The battery of a floating robot lies in an open-topped tray. If the hull rolls right over, the pack must stay put; two of these parts hold it down.

- Pack: 76 mm wide, 1.9 kg.
- The tray has a level flange along each side of the pack, ending 57 mm from the pack's middle line. M4 screws go down through the flanges 50 mm from that line.
- The flange tops lie 3.5 mm above the pack.
- A foam pad, 16 x 70 x 5 mm, goes between this part and the pack and must stay squeezed.
- Load: the pack upside down with a 3 g knock, 56 N shared by both.
- Dry hull. Ten a year.

Keeping the foam squeezed is a matter of stiffness rather than strength. The pad is compressed from 5 to 3.5 mm, so the strap may bow by far less than 1.5 mm.

A flat bar across the tray does it: 16 mm wide like the pad, 114 mm long to end flush with the flanges, and 3 mm thick. Each strap takes 28 N over a 100 mm span. Treated as a point load, that bows it by 28 x 100³ / (48 x 69,000 x 36) = 0.23 mm. At 1.5 mm thick it would bow eight times as far, 1.9 mm, which is more than the foam's squeeze.

It is laser-cut from 6061-T6 and left bare, since the hull is dry. The corners are rounded by 3 mm and the edges deburred because leads pass nearby. Two 4.5 mm holes take the M4 screws.

CAD program (CadQuery, mm):

```python
"""Battery strap."""

import cadquery as cq


def corners(x, y):
    return [(-x, -y), (x, -y), (x, y), (-x, y)]


CLEAR = {2: 2.4, 2.5: 2.9, 3: 3.4, 4: 4.5, 5: 5.5}
TRAY_FLANGE = 57
TRAY_BOLTS = corners(72, 50)
STRAP_W = 16
STRAP_T = 3

result = (
    cq.Workplane("XY")
    .rect(STRAP_W, 2 * TRAY_FLANGE)
    .extrude(STRAP_T)
    .edges("|Z")
    .fillet(3)
    .faces(">Z")
    .workplane(origin=(0, 0, STRAP_T))
    .pushPoints([(0, y) for x, y in TRAY_BOLTS if x > 0])
    .hole(CLEAR[4])
)
```
